Please design the seat for a 698 ball bearing, 8 x 19 x 6 mm, that carries one side of a nodding robot head. It mounts on the inner face of a 2 mm steel cheek whose rounded end has a 19 mm radius about the bearing's axis. The cheek has a 17 mm hole on that axis; its screw holes can follow your pattern, with M3 screws coming from the outside. Inward there are 30 mm to the next part, but the head's 6 mm cable crosses that space 11 mm from the cheek. The stub axle is pressed into the bearing from the cheek's side, so an anvil must be able to back up the inner ring from the other. The bearing sees up to 220 N across its axis and 50 N along it, and turns only 15 degrees each way, dry and indoors. One a robot, 200 a year.

The 2 mm cheek is too thin to hold a 6 mm bearing, so a turned ring gives the seat its depth. Aluminium 6061 is strong enough for 220 N and quick to turn; bore and shoulder come out true in one clamping.

The ring is 34 mm across, inside the cheek's 38 mm end, and 9 mm long, which stops 2 mm short of the cable. The 19 mm bore opens toward the cheek and is 6.1 mm deep. It is drawn at the bearing's nominal size and turned to K7, 18.985 to 19.006 mm. The bearing is pressed in against a shoulder, and the cheek, with its 17 mm hole, closes the seat behind it.

The shoulder has a 15 mm opening. It bears only on the outer ring and lets an anvil reach the inner one while the axle is pressed in.

Three M3 threads on a 13.5 mm radius leave 2.5 mm of wall to the bore and 2 mm to the outside.

CAD program (build123d, mm):

```python
"""Bearing housing."""

import math
from build123d import *

EDGE = 0.5
BEARING, HOUSING_D, HOUSING_L, HOUSING_SCREW_R = (8, 19, 6), 34, 9, 13.5  # 698


def sin(degrees):
    return math.sin(math.radians(degrees))


def cos(degrees):
    return math.cos(math.radians(degrees))


def rod(d, start, way, length):
    return Solid.make_cylinder(d / 2, length, Plane(start, z_dir=way))


def drill(d, places, way=(0, 0, 1), depth=20):
    """Holes in the part being built, from each place along one way."""
    add([rod(d, (*p, -1)[:3], way, depth) for p in places], mode=Mode.SUBTRACT)


def ring_of(count, radius, x=0, y=0, start=0):
    return [(x + radius * cos(start + 360 * k / count), y + radius * sin(start + 360 * k / count)) for k in range(count)]


def turned(profile):
    """A round piece from its half section: radius, z."""
    with BuildPart() as piece:
        with BuildSketch(Plane.XZ):
            Polygon(*profile, align=None)
        revolve(axis=Axis.Z)
    return piece.part


HOUSING_HOLES = ring_of(3, HOUSING_SCREW_R, start=90)

r, seat, (_, outer, width) = HOUSING_D / 2, BEARING[1] / 2, BEARING
with BuildPart() as housing:
    add(turned([(seat + 0.3, 0), (r - EDGE, 0), (r, EDGE), (r, HOUSING_L - EDGE), (r - EDGE, HOUSING_L), (seat - 2, HOUSING_L), (seat - 2, width + 0.1),
                (seat, width + 0.1), (seat, 0.3)]))
    drill(3, HOUSING_HOLES)

result = housing.part
```
